**Purpose:** fairs the wing's front edge beside a tilting rotor ring, closes the wing toward the ring, and holds the ring's outer bearing.

**Datum:** centre of the ring; x outboard along the tilt axis, y aft, z up.

- Ring: 108 mm in radius, 42 deep, turns through 105°; its outer pivot has a 28 mm flange, whose face stands at x 111
- Bearing cup: 14 mm outside, 7 long, on the tilt axis with its mouth at x 113
- Wing skins: begin at y 58, from x 97 to x 183. They also end on a 113 mm radius round the ring, back to the wing root at x 0, y 113; that edge is open and must be closed.
- Load: 25 N across the bearing, in any direction square to the axis
- Outdoors, in the airstream; light weight matters
- 60 a year

The bearing sits 58 mm ahead of the skins, so 25 N bends the joint by 1.45 N·m. A hollow nose with a deep section takes that easily, and sintered PA12 makes nose, bearing seat and closing wall as one piece without a tool.

The nose carries on the wing's own section and tapers forward to y -36. It is hollow as far as y -15 and open at the back, where the powder comes out. A 5 mm spigot reaches into the skins, with about half a millimetre of room at its root and more at its end, which thickened glue must fill. The closing wall's flanges, 0.15 mm from the skins, centre the part.

Toward the ring the face follows the 113 mm radius behind the tilt axis, and is flat at x 113 ahead of it. It is 5 mm clear of the rim when the ring lies level, 3.8 mm when the rim's edge swings past, and 1.2 mm clear of the pivot's flange. The bearing cup gets a blind 14.15 mm bore, 7 deep, in a 20 mm boss. The nose's underside cuts the boss off, which leaves a wall of about 1.3 mm under the inner end of the bore.

Behind the nose, a curved channel closes the skins back to the root. Its web is 1.6 mm thick, and its flanges reach 8 mm under each skin to give the glue a lap.

The part in FreeCAD (millimetres):

```python
"""Left horn. The origin lies on the tilt axis, 324 inboard of the ring's centre."""

import math
import FreeCAD as App
import Part
from FreeCAD import Vector

UP, DOWN = 1, -1
DATUM_Z = 130  # front tilt line above the ground
BOND = 0.15  # glue line
SEAM = 0.05  # half the glue line between an upper and a lower skin
WING_SKIN = 0.7  # on a foam core, which keeps it from buckling in the sun
WING_EDGE = WING_SKIN + 0.25  # half the thickness of a trailing edge
WING_CORE = WING_SKIN + BOND  # from the outer surface to what is bonded inside it
WALL = 1.2  # of printed shells
WEB, FLANGE = 1.6, 8  # of the printed walls that close the bays
THROUGH = 300  # length of a cut that goes through everything
ROOT_X, TIP_X = 324, 876  # joints to the body and to the winglet
ROOT_LEAD, ROOT_TRAIL = -33, 271
LEAD_SWEEP, TRAIL_SWEEP, DIHEDRAL = 26.5, 13.3, 2.6
ROOT_THICK, TIP_THICK = 40, 18
SHARE = {UP: 0.56, DOWN: 0.44}  # of the thickness, above and below the chord
WASHOUT, TWIST_AXIS = 5, 0.6  # trims the tailless wing: the tip's nose is turned down about this share of the chord
SPIGOT = 10  # twice the depth of this part's spigot
HORN_Y = 58  # joint to the wing skins
HORN = [(46, 420, 493, 4.6, 0.94), (33, 425, 480, 3.6, 0.87), (18, 428, 470.5, 2.4, 0.79), (1, 430, 465, 1.3, 0.71),
        (-15, 432, 463, 0.6, 0.61), (-26, 436, 460.5, 0.4, 0.47), (-33, 442, 457, 0.4, 0.3), (-36, 447, 453, 0.4, 0.1)]
SHOULDER = (205, -76)
RING_X = ROOT_X
BAY_R = 113
BEARING_X = BAY_R
CUP_D, CUP_LENGTH = 14, 7


def tan(degrees):
    return math.tan(math.radians(degrees))


def steps(first, last, count):
    return [first + (last - first) * k / count for k in range(count + 1)]


def outline(*runs):
    """A closed wire: a spline through each run of points, and straight lines from run to run."""
    edges = []
    for run, after in zip(runs, runs[1:] + runs[:1]):
        spline = Part.BSplineCurve()
        spline.interpolate(Points=[Vector(*p) for p in run], Parameters=[float(k) for k in range(len(run))])
        edges.append(spline.toShape())
        edges.append(Part.LineSegment(Vector(*run[-1]), Vector(*after[0])).toShape())
    return Part.Wire(edges)


def lead(x):
    return ROOT_LEAD + (x - ROOT_X) * tan(LEAD_SWEEP)


def trail(x):
    return ROOT_TRAIL + (x - ROOT_X) * tan(TRAIL_SWEEP)


def thick(x):
    return ROOT_THICK + (TIP_THICK - ROOT_THICK) * (x - ROOT_X) / (TIP_X - ROOT_X)


def rise(x):
    return (x - ROOT_X) * tan(DIHEDRAL)


def chord_z(x, y):
    """Height of the wing's chord, with dihedral and washout."""
    fall = (trail(TIP_X) - lead(TIP_X)) * tan(WASHOUT) * (x - ROOT_X) / (TIP_X - ROOT_X)
    return rise(x) + fall * ((y - lead(x)) / (trail(x) - lead(x)) - TWIST_AXIS)


def camber(u, height, edge):
    """Height of a wing's surface over its chord, at u of the chord; it runs out flat at the trailing edge."""
    u = min(max(u, 0), 1)
    naca = 2.969 * math.sqrt(u) - 1.26 * u - 3.516 * u**2 + 2.843 * u**3 - 1.036 * u**4
    return height * naca * (1 - math.exp((u - 1) / 0.06)) + edge * u


def foil(front, back, height, inset=0, edge=WING_EDGE, end=1):
    """Points (y, z) of one surface from the nose to "end" of the chord, moved in by inset."""
    points = []
    for t in steps(0, 1, 24):
        u = end * (1 - math.cos(t * math.pi * 0.8)) / (1 - math.cos(math.pi * 0.8))
        slope = math.atan2(camber(u + 1e-6, height, edge) - camber(u, height, edge), (back - front) * 1e-6) if t else math.pi / 2
        inward = inset * math.hypot(1, tan(LEAD_SWEEP) * math.sin(slope))
        points.append((front + u * (back - front) + inward * math.sin(slope), camber(u, height, edge) - inward * math.cos(slope)))
    return points


def wing_z(x, y, side):
    """Height of the wing's upper or lower surface, behind its nose."""
    return chord_z(x, y) + side * camber((y - lead(x)) / (trail(x) - lead(x)), SHARE[side] * thick(x), WING_EDGE)


def wing_arc(x, side, inset=0, end=1):
    """Points along the wing's chord at x, from the nose to the trailing edge."""
    return [(x, y, chord_z(x, y) + side * max(z, SEAM)) for y, z in foil(lead(x), trail(x), SHARE[side] * thick(x), inset, end=end)]


def block(x, y, z):
    """A box between two values on each axis."""
    return Part.makeBox(x[1] - x[0], y[1] - y[0], z[1] - z[0], Vector(x[0], y[0], z[0]))


def round_bar(diameter, start, way, length):
    return Part.makeCylinder(diameter / 2, length, Vector(*start), Vector(*way))


def upright(sketch):
    """All that lies above and below a sketch in plan."""
    return sketch.translated(Vector(0, 0, -DATUM_Z)).extrude(Vector(0, 0, 2 * DATUM_Z))


WING_ENDS = (ROOT_X - 12, TIP_X + 12)


def wing_solid(inset, outer=(ROOT_X + TIP_X) / 2):
    """The wing out to there, without its thin trailing edge."""
    return Part.makeLoft([outline(wing_arc(x, UP, inset, 0.92), wing_arc(x, DOWN, inset, 0.92)[::-1]) for x in (WING_ENDS[0], outer)], True, True)


def front_bay(more=0):
    """The left bay in plan, grown by more."""
    radius = BAY_R + more
    wall = Part.ArcOfCircle(Part.Circle(Vector(RING_X, 0, 0), Vector(0, 0, 1), radius), 0, math.pi).toShape()
    sides = Part.makePolygon([
        Vector(RING_X - radius, 0, 0),
        Vector(SHOULDER[0] - more, SHOULDER[1], 0),
        Vector(SHOULDER[0] - more, -2 * BAY_R, 0),
        Vector(RING_X + radius, -2 * BAY_R, 0),
        Vector(RING_X + radius, 0, 0),
    ])
    return Part.Face(Part.Wire([wall] + sides.Edges))


def bay_wall(solid, bay, within, core):
    """A channel between the skins that closes a bay; its flanges carry the glue."""
    room = solid(core + WALL).common(upright(bay(FLANGE + 2)).cut(upright(bay(WEB))))
    wall = solid(core).common(upright(bay(FLANGE)).cut(upright(bay())).common(within))
    return wall.cut(room)


HORN_ROOT = (HORN_Y, 414, ROOT_X + (HORN_Y - ROOT_LEAD) / tan(LEAD_SWEEP))


def horn_section(y, inner, outer, edge_z, share, inset=0):
    """The wing's own section at the joint, scaled to a row."""
    _, first, last = HORN_ROOT
    lower, upper = ([(inner + (outer - 2 * inset - inner) * s, y, edge_z + side * SEAM + (share - inset / 13) * (wing_z(first + (last - first) * s, HORN_Y, side) - chord_z(last, HORN_Y)))
                     for s in (math.sin(t) for t in steps(0, math.pi / 2, 12))] for side in (DOWN, UP))
    return outline(lower, upper[::-1])


def horn():
    """Closes the outer half of the ring's bay and holds the ring's outer bearing."""
    root = (*HORN_ROOT, chord_z(HORN_ROOT[2], HORN_Y), 1)

    room = Part.makeLoft([horn_section(HORN_Y + SPIGOT + 1, *root[1:], inset=2.6), horn_section(HORN_Y - 2, *root[1:], inset=2.8), *(horn_section(*row, inset=2.2) for row in HORN[:5])], True, True)
    room = room.cut(upright(front_bay(2)))
    room = room.cut(round_bar(CUP_D + 6, (RING_X, 0, 0), (1, 0, 0), BEARING_X + CUP_LENGTH + 2))

    part = Part.makeLoft([horn_section(*row) for row in (root, *HORN)], True, False, False, 8)
    spigot = Part.makeLoft([horn_section(y, *root[1:], inset=1.2) for y in (HORN_Y - 1, HORN_Y + SPIGOT / 2)], True)
    part = part.fuse(spigot)
    part = part.cut(upright(front_bay(0.05)))
    part = part.fuse(bay_wall(wing_solid, front_bay, block((ROOT_X + BOND, TIP_X), (HORN_Y - 1, THROUGH), (-DATUM_Z, DATUM_Z)), WING_CORE))
    part = part.cut(room)
    part = part.cut(round_bar(CUP_D + BOND, (RING_X, 0, 0), (1, 0, 0), BEARING_X + CUP_LENGTH))
    return part.removeSplitter()


result = horn()
Part.show(result)
```
